Three copper commutator segments, 0.15 mm thick, 100 degrees wide and 2.6 mm across inside, need an insulating carrier on a motor's rotor shaft, whose knurl measures 1.03 mm; 200,000 a year. Distances run rearward from the core's coated end: the coils bulge to 0.85 mm, the segments' risers lean forward against a face at 1.85 and hook over its edge at 2.65 mm radius, a pressed-on ring of 2.88 mm bore holds the segments down from 2.0 to 2.8, the tracks end at 4.55, and a washer with a moulding stub on its front begins at 4.6. Seen from the core, each segment's middle must sit 30 degrees anticlockwise of a pole's centre line, so the carrier has to take its angle from the core's three coated poles, 2.4 mm wide and wound from 1.3 mm radius outward; coil ends are welded to the risers, and the rotor turns at up to 19,000 rpm.

Welding heat next to the plastic rules out ordinary nylon, so the carrier is moulded in glass-filled PPS. A hub 2.6 mm across carries the tracks, and a disc 4.6 mm across and 0.8 thick backs the risers, 0.2 mm clear of the coils.

The angle comes from three round keys of 0.7 mm, which reach 0.7 mm into the forks between the poles. At 1.82 mm radius each has 0.025 mm to the pole on either side, which holds the timing within 1.6 degrees either way. They end just short of the windings, and webs tie them to the hub.

Three ridges 0.25 mm wide stand between the segments and keep them apart. They rise flush with the tracks, to 2.9 mm across, and run back to 2.8 mm, so the ring that holds the segments down sits on them 0.02 mm tight. The bore is 1.01 mm, 0.02 tight on the knurl. The hub stops 0.5 mm before the washer, so its stub has room under the segments' ends.

The model, in build123d:

```python
"""Commutator sleeve, along z. The core's coated end is at z = -8.8, and rearward is -z."""

from math import radians, sin
from build123d import *

TIGHT = 0.02  # interference of the bore on the knurl
SLIP = 0.05  # play of pieces that are laid together by hand
ROTOR_KNURL = 1.03
POLE_W = 2.2
CORE_Z = -8.7
COAT_T = 0.1
POLES = [0, 120, 240]
KEY_D, KEY_L = 0.7, 0.6
KEY_R = (POLE_W / 2 + COAT_T + (KEY_D + SLIP) / 2) / sin(radians(60))  # each key lies against two coated poles
CONE_Z = -13.4
GATE_ROOM = 0.5  # under the segments' ends, for the stub of the oil washer's gate
HUB_D, HUB_Z = 2.6, CONE_Z + GATE_ROOM  # commutator sleeve
DISC_D, DISC_Z, DISC_T, RIDGE_W = 4.6, -10.65, 0.8, 0.25
SEGMENT_T = 0.15
TIMING = 30  # from pole to segment: a brush shorts each coil as its pole faces a magnet
TRACK_D = HUB_D + 2 * SEGMENT_T
RING_T = 0.8
BASE = (Align.CENTER, Align.CENTER, Align.MIN)

with BuildPart() as sleeve:
    with Locations((0, 0, HUB_Z)):
        Cylinder(HUB_D / 2, CORE_Z - COAT_T - HUB_Z, align=BASE)
    with Locations((0, 0, DISC_Z)):
        Cylinder(DISC_D / 2, DISC_T, align=BASE)
    with BuildSketch(Plane.XY.offset(DISC_Z + DISC_T)):  # webs, which tie the keys to the hub
        with PolarLocations(0, len(POLES), 60):
            Rectangle(KEY_R, KEY_D, align=(Align.MIN, Align.CENTER))
    extrude(amount=CORE_Z - COAT_T - DISC_Z - DISC_T)
    with BuildSketch(Plane.XY.offset(DISC_Z + DISC_T)):  # keys, which set the timing
        with PolarLocations(KEY_R, len(POLES), 60):
            Circle(KEY_D / 2)
    extrude(amount=CORE_Z + KEY_L - DISC_Z - DISC_T)
    with BuildSketch(Plane.XY.offset(DISC_Z)):  # ridges, which part the segments and carry the ring
        with PolarLocations(0, len(POLES), TIMING + 60):
            Rectangle(TRACK_D, RIDGE_W, align=(Align.MIN, Align.CENTER))
        Circle(TRACK_D / 2, mode=Mode.INTERSECT)
    extrude(amount=-SEGMENT_T - RING_T)
    Hole((ROTOR_KNURL - TIGHT) / 2, -HUB_Z)

result = sleeve.part
```
